A robot's two drive shafts, 40 mm in diameter, are each held lengthwise by an M12 bolt at both ends, and a plate under each bolt head must bear on the sleeve round the shaft. Both sleeves have a 40 mm bore with a chamfer of at most 0.5 mm and stand 0.5 mm beyond the shaft's end. A keyway 12 mm wide, its floor 23.3 mm from the axis, runs out through each sleeve's end face. One is 60 mm across outside; the other ends in a recess 54 mm wide and 14 mm deep that a cover closes over the bolt head, which is 18 mm across flats and 7.5 mm high. Side thrust reaches 2 kN, over a third of the vehicle's weight, and 160 plates are needed a year.

One plate should suit both ends, so the 54 mm recess rules: a disc of 52 mm drops in with 1 mm to spare all round and bears on a ring 5.5 mm wide outside the chamfer. Across the keyway the ring narrows to 1.9 mm at the corners, but the disc still covers it. The hole is 13.5 mm.

In the recess, plate and bolt head together must stay below 14 mm. With 5 mm they take 12.5 mm and leave 1.5 mm under the cover.

The plate bends between bolt head and sleeve. For this ratio of diameters the stress is about 1.5 F / t²: 1.5 x 2,000 / 25 = 120 MPa under the side thrust. I choose S355, laser-cut, tumbled and nickel-plated. Its limit is the bolt: above some 5 kN of preload the plate nears its yield and would dish toward the shaft's end. The bolt is therefore tightened lightly, to 10 N m, and locked with sealant. That gives about 10 / (0.2 x 0.012) = 4,200 N, twice the side thrust, and 250 MPa in the plate. The usual torque for an M12 bolt would bend the plate for good.

The part in FreeCAD (millimetres):

```python
"""End washer."""

import FreeCAD as App
import Part
from FreeCAD import Vector

CLEAR = {3: 3.4, 4: 4.5, 5: 5.5, 6: 6.6, 8: 9, 10: 11, 12: 13.5, 20: 22}
END_WASHER_T = 5


def make_end_washer():
    washer = Part.makeCylinder(26, END_WASHER_T)
    hole = Part.makeCylinder(CLEAR[12] / 2, END_WASHER_T + 2, Vector(0, 0, -1))
    return washer.cut(hole)


result = make_end_washer()
Part.show(result)
```
